In our stand clamps, a hand-turned M8 screw closes a split nylon bush on a 22.2 mm tube. Design the piece that goes between screw and bush so that the nylon isn't dented. The screw pushes radially with up to 1.6 kN. Where it pushes, the bush is 25.2 mm in outside diameter. The bush is 20 mm long and tapers very slightly. The pocket for the piece is 14.7 mm wide, 18.5 mm high and 1.8 mm deep outward from the bush. The piece drops in from above and must back off with the screw. It is hidden, and meets hands' sweat and damp vans. Four clamps a kit make 40,000 a year.

The end of an M8 screw covers 50 mm² at best, so 1.6 kN would press on the nylon with at least 32 MPa. A curved steel plate spreads it.

I blank it from 1.5 mm low-carbon sheet, curve it and zinc-plate it. The inner face has the bush's own radius, 12.6 mm, over 44° of arc. That contact is 9.4 mm wide and 16 mm high, about 150 mm², which brings the pressure down to 11 MPa.

Beyond the arc, each side runs on straight for 2 mm. The plate's upright edges therefore stand off the bush and can't cut into it. The top and bottom edges do bear on the nylon, so I curve the blank with its burr outward. Overall it is 14.3 mm wide, so it moves freely in the pocket but can't turn, and its height leaves 2.5 mm to spare.

CAD program (FreeCAD, mm):

```python
"""Large shoe."""

import FreeCAD as App
import Part
from FreeCAD import Vector
from math import cos, radians, sin

INCH = 25.4
MID = 7 / 8 * INCH
CLAMP_HIGH = 23
CLAMP_WING = 12
BUSH_L = 20
BUSH_WALL = 1.4
BUSH_TAPER = 0.2
SHOE_T, SHOE_H, SHOE_ARC, SHOE_LEG = 1.5, 16, 44, 2  # a steel shoe spreads the wing screw's push over the bush


def cosd(angle):
    return cos(radians(angle))


def sind(angle):
    return sin(radians(angle))


def polar(r, angle):
    return Vector(r * cosd(angle), r * sind(angle), 0)


BUSH_Z = CLAMP_HIGH - BUSH_L


def shoe_radius(inner):
    return inner / 2 + BUSH_WALL + BUSH_TAPER * (CLAMP_WING - BUSH_Z) / BUSH_L


inner = MID

r, half = shoe_radius(inner), SHOE_ARC / 2
outer = r + SHOE_T

upper_leg = Part.makePolygon([
    polar(r, half),
    polar(r, half) + polar(SHOE_LEG, half + 90),
    polar(outer, half) + polar(SHOE_LEG, half + 90),
    polar(outer, half),
])
lower_leg = Part.makePolygon([
    polar(outer, -half),
    polar(outer, -half) + polar(SHOE_LEG, -half - 90),
    polar(r, -half) + polar(SHOE_LEG, -half - 90),
    polar(r, -half),
])
inner_arc = Part.Arc(polar(r, -half), polar(r, 0), polar(r, half)).toShape()
outer_arc = Part.Arc(polar(outer, half), polar(outer, 0), polar(outer, -half)).toShape()

profile = Part.Wire([inner_arc] + upper_leg.Edges + [outer_arc] + lower_leg.Edges)
profile.translate(Vector(0, 0, -SHOE_H / 2))

result = Part.Face(profile).extrude(Vector(0, 0, SHOE_H))
Part.show(result)
```
